Each side of a walking machine's chassis has two rectangular bays that need a diagonal. A bay lies between two posts with faces 725 mm apart, and between a lower and an upper rail with 365 mm clear height. The rails are box tube, 80 mm wide, 50 mm high, 8 mm wall, and flush with the posts' outer faces.

The diagonal rises toward the middle post and is welded to the two posts. Measured from the post at its low end, other members lie on the lower rail: in the front bays one 70 mm high from 298 to 398 mm, in the rear bays two 15 mm high, from 75 to 155 mm and from 345 to 425 mm.

Walking loads each bay with about 7 kN of vertical shear, which comes and goes with every gait cycle. Outdoors, painted. Four a year.

A bay without a diagonal resists shear only by bending its rails at their welds. With one, the load runs along the tube: 7 kN / sin 20° = 20.5 kN, about 12 MPa in this section.

I cut it from the same 80 × 50 × 8 S355 tube as the rails, so there is one bar size to buy. The 80 mm side lies across the chassis, flush with the rails, and the 50 mm side lies in the plane of the bay.

The angle is 20°. Each end then has 24 mm to the rail, enough to weld all round. At 23° it would have only 1.5 mm, in a corner where the rail's own weld to the post stands about 6 mm high, and no torch would reach the brace's edge beside the rail. Both ends are sawn at 20° so that they lie flat on the posts, and the length along the tube is 772 mm. At this slope it also passes over the members on the lower rail.

In the rear bays the middle leg's hoses pass close under the brace, near its upper end. At 20° it lies about 17 mm lower there than at 23°, so I ask the hoses' designer to lead them 20 mm lower, or they would rub on it.

CAD program (FreeCAD, mm):

```python
"""Side brace, drawn along X from the middle of its low end; Y lies in the plane of the bay, Z across the chassis."""

import FreeCAD as App
import Part
from FreeCAD import Vector
from math import cos, radians, tan

POST_W = 100
BAY = 825
SIDE_RAIL = (80, 50, 8, BAY - POST_W)  # box tube along X: w, h, wall, length
BRACE_ANGLE = 20  # leaves 24 between each end and the rail, for the welds

# the brace is the side rail's tube on its side; makes a truss of each side bay
h, w, wall, rail_length = SIDE_RAIL
length = rail_length / cos(radians(BRACE_ANGLE))


def rounded_bar(w, h, radius, x, length):
    """A bar along X from x, centred on the axis, with its long edges rounded."""
    bar = Part.makeBox(length, w, h, Vector(x, -w / 2, -h / 2))
    return bar.makeFillet(radius, [e for e in bar.Edges if e.BoundBox.XLength > length / 2])


start = end = w * tan(radians(BRACE_ANGLE))
between = Part.Face(Part.makePolygon([
    Vector(-start, -w, -h),
    Vector(length - end, -w, -h),
    Vector(length + end, w, -h),
    Vector(start, w, -h),
    Vector(-start, -w, -h),
]))

outside = rounded_bar(w, h, 1.5 * wall, -w, length + 2 * w)
inside = rounded_bar(w - 2 * wall, h - 2 * wall, wall / 2, -w, length + 2 * w)
tube = outside.cut(inside).common(between.extrude(Vector(0, 0, 2 * h)))

result = tube
Part.show(result)
```
